In a belt-hook press, two arms pass the linkage's push to the upper jaw. This is the left one.

Datum: its 20 mm pivot pin and the middle plane of its bay, which is 39 mm wide.
- A strut with a 9.8 mm ball pushes down with 7.8 kN. The ball's centre is 53 mm ahead, 56 mm up and 9 mm towards the machine's middle.
- The strut tilts by up to 11° as it works. Its ball must stay in place when the arm is not loaded, and needs grease.
- Below, the arm presses with 8.3 kN on the jaw's rounded ridge, of 10 mm radius. The ridge slides along the arm between 45 and 52 mm ahead, with its top 43 mm above the pivot.
- The arm swings by about 5° in the head, and rocks with it by 19°.
- Quantity: 2,000 a year.

Strut and ridge lie almost one above the other, so the force passes through a short block and the rest of the arm only guides it. Ductile iron, sand-cast and parted on its middle plane, is strong enough in grade EN-GJS-600-3. The ball is 0.2 mm smaller than its cup, so by Hertz's formula it bears on a patch only 4.8 mm across: 7.8 kN / 18 mm² = 430 MPa. The ridge bears on a strip 0.34 mm wide and 35 mm long: 8.3 kN / 12 mm² = 690 MPa. Iron that is hemmed in like this is dented outright only at about three times its yield strength, here 3 × 370 = 1,110 MPa. Below its surface it begins to yield much sooner, at about 1.1 × 370 = 410 MPa under the ball and 1.4 × 370 = 520 MPa under the ridge. Both contacts will therefore bed in slightly, and the ridge will leave a faint track on the nose. The softer EN-GJS-400-15, with 3 × 250 = 750 MPa, would leave almost no margin under the ridge.

The cup is milled to 10 mm, with 8 mm of iron between its floor and the nose. Its mouth flares so the strut can tilt, and the space round the ball holds grease. A 2 mm cross hole takes a keeper pin, which overlaps the ball's widest part and stops it from lifting out.

The nose is milled flat, so the ridge can slide without changing the height. The plate is 35 mm wide to spread the load along the jaw. The hub, 37 mm wide in its 39 mm bay, resists the twist from the cup's 9 mm offset.

The part in CadQuery (millimetres):

```python
"""Left arm."""

import math
import cadquery as cq

DRAFT = 1  # on all sand castings
MAIN_D = 20
HUB_R = 19
TONGUE = 18
ARM_X, ARM_W, ARM_PLATE, ARM_BACK, NOSE_Z = 55.5, 37, 35, 57, 43  # the nose is the flat under the arm's end
FOOT = cq.Vector(46.5, -53, 56)
CUP_D = 10
CUP_MOUTH = 6.5
CUP_FLARE = 1.5
KEEPER = cq.Vector(5.3, 3)
KEEPER_D = 2


def band(*circles):
    """The outline drawn anticlockwise round circles (y, z, radius); a negative radius is a hollow."""
    runs = []
    for (*a, ra), (*b, rb) in zip(circles, circles[1:] + circles[:1]):
        step = cq.Vector(*b) - cq.Vector(*a)
        angle = math.atan2(step.y, step.x) - math.acos((ra - rb) / step.Length)
        out = cq.Vector(math.cos(angle), math.sin(angle))
        runs.append((cq.Vector(*a) + out * ra, cq.Vector(*b) + out * rb))
    start = runs[0][0]
    outline = cq.Workplane("YZ").moveTo(start.x, start.y)
    for (_, b), (c, _) in zip(runs, runs[1:] + runs[:1]):
        outline = outline.lineTo(b.x, b.y).tangentArcPoint((c.x, c.y), relative=False)
    return outline.close()


ARM_TOP = FOOT.z + CUP_MOUTH
ARM_CUP = (FOOT.x - ARM_X, FOOT.y, FOOT.z)  # z points out of the cup


def cup():
    """The room of a strut's ball, which holds grease, and of the pin that keeps it."""
    flare = cq.Solid.makeCone(
        CUP_D / 2, CUP_D / 2 + CUP_FLARE, CUP_FLARE, pnt=cq.Vector(0, 0, CUP_MOUTH - CUP_FLARE)
    )
    keeper = (
        cq.Workplane("XZ", origin=(KEEPER.x, 0, KEEPER.y))
        .circle(KEEPER_D / 2)
        .extrude(TONGUE / 2 + 1, both=True)
    )
    return (
        cq.Workplane("XY")
        .sphere(CUP_D / 2)
        .union(cq.Workplane("XY").circle(CUP_D / 2).extrude(CUP_MOUTH))
        .union(cq.Workplane(obj=flare))
        .union(keeper)
    )


def arm_casting():
    """About the main pin, parted at x = 0, with stock over the cup and under the nose."""
    front, rear = FOOT.y - TONGUE / 2, FOOT.y + TONGUE / 2
    plate = band(
        (0, 0, HUB_R - 4),
        (-3, ARM_BACK - 11, 11),
        (rear + 1.5, ARM_BACK + 1.5, -1.5),
        (rear - 1.5, ARM_TOP + 0.5, 1.5),
        (front + 1.5, ARM_TOP + 0.5, 1.5),
        (front + 4, NOSE_Z + 2, 4),
        (rear + 2, NOSE_Z + 2, 4),
        (-20.5, NOSE_Z - 6.5, -8),
    ).extrude(ARM_PLATE / 2, both=True, taper=DRAFT)
    hub = cq.Workplane("YZ").circle(HUB_R - 2).extrude(ARM_W / 2, both=True, taper=DRAFT)
    return plate.union(hub)


def make_right_arm():
    top_stock = cq.Workplane("XY", origin=(0, FOOT.y, ARM_TOP)).box(
        2 * ARM_W, 56, 5, centered=(True, True, False)
    )
    nose_stock = cq.Workplane("XY", origin=(0, FOOT.y, NOSE_Z - 5)).box(
        2 * ARM_W, 56, 5, centered=(True, True, False)
    )
    main_bore = cq.Workplane("YZ").circle(MAIN_D / 2).extrude(ARM_W, both=True)
    return (
        arm_casting()
        .cut(top_stock)
        .cut(nose_stock)
        .cut(main_bore)
        .cut(cup().translate(ARM_CUP))
    )


result = make_right_arm().mirror("YZ")
```
